A block lies in a robot's tray while the lift carries it up. One servo-driven jaw must press it on the tray's floor, then let go over a basket.

Measured from the servo's axis, with the jaw closed:
1. The block is 38 mm high and 89 mm long, parallel to the axis. Its top lies 11 mm below the axis, and it spans 44 to 82 mm ahead of it.
2. The servo's hub has a face of 32 mm, a 13.8 mm pilot and four M4 threads on a 16 mm square.
3. That face is 4.5 mm inside one end of the block and looks outward. The tray's wall is 7.5 mm from it.
4. The servo holds 0.8 N m for long periods and stalls at 2.5 N m.
5. It must open far enough for a block to slide in under it.

Only one is made; a spare should be quick to produce.

The hub sits at the block's end, so the jaw needs an arm forward and a finger back across the block. I print it in PETG, lying on its outer side. The finger then grows straight up and needs no support, and a spare takes one print.

The arm is 4 mm thick. With the screw heads on it, about 1.3 mm is left to the wall. It has a 14.1 mm hole for the pilot and four holes for M4, and it tapers toward the tip, 74 mm out.

The finger's flat underside lies 11 mm below the axis and runs from 46 to 74 mm ahead, all on the block. It is 50 mm long and so reaches past the block's middle. Opening by 12 degrees lifts the tip 16 mm and the finger's rear edge 10 mm, so a block slides in under it.

A stalled servo presses with 2.5 / 0.06 = 42 N. That bends the finger's root to about 9 MPa and twists the arm to about 20 MPa, so the servo should hold at its 0.8 N m, a third of that.

The part in OpenSCAD (millimetres):

```openscad
// Jaw.

$fn = 96;

M4_CLEAR = 4.3;
GRID = 8;
BORE = 14;
SQUARE_16 = [for (x = [-GRID, GRID], y = [-GRID, GRID]) [x, y]];
HORN_D = 32;
TRAY_FLOOR = -55;
JAW_AT = [24, -6];
JAW_T = 4;
JAW_GAP = 38;
eps = 0.01;

module circles(d, points) {
    for (p = points)
        translate(p) circle(d = d);
}

heel = 46;
tip = 74;
pad = TRAY_FLOOR + JAW_GAP - JAW_AT[1];
drop = 50;

union() {
    linear_extrude(JAW_T)
        difference() {
            union() {
                circle(d = HORN_D);
                polygon([[0, pad], [tip, pad], [tip, pad + 4], [40, pad + 13], [0, 12]]);
            }
            circles(BORE + 0.1, [[0, 0]]);
            circles(M4_CLEAR, SQUARE_16);
        }
    translate([0, 0, -drop])
        linear_extrude(drop + eps)
            polygon([[heel, pad], [tip, pad], [tip, pad + 4], [heel, pad + 6]]);
}
```
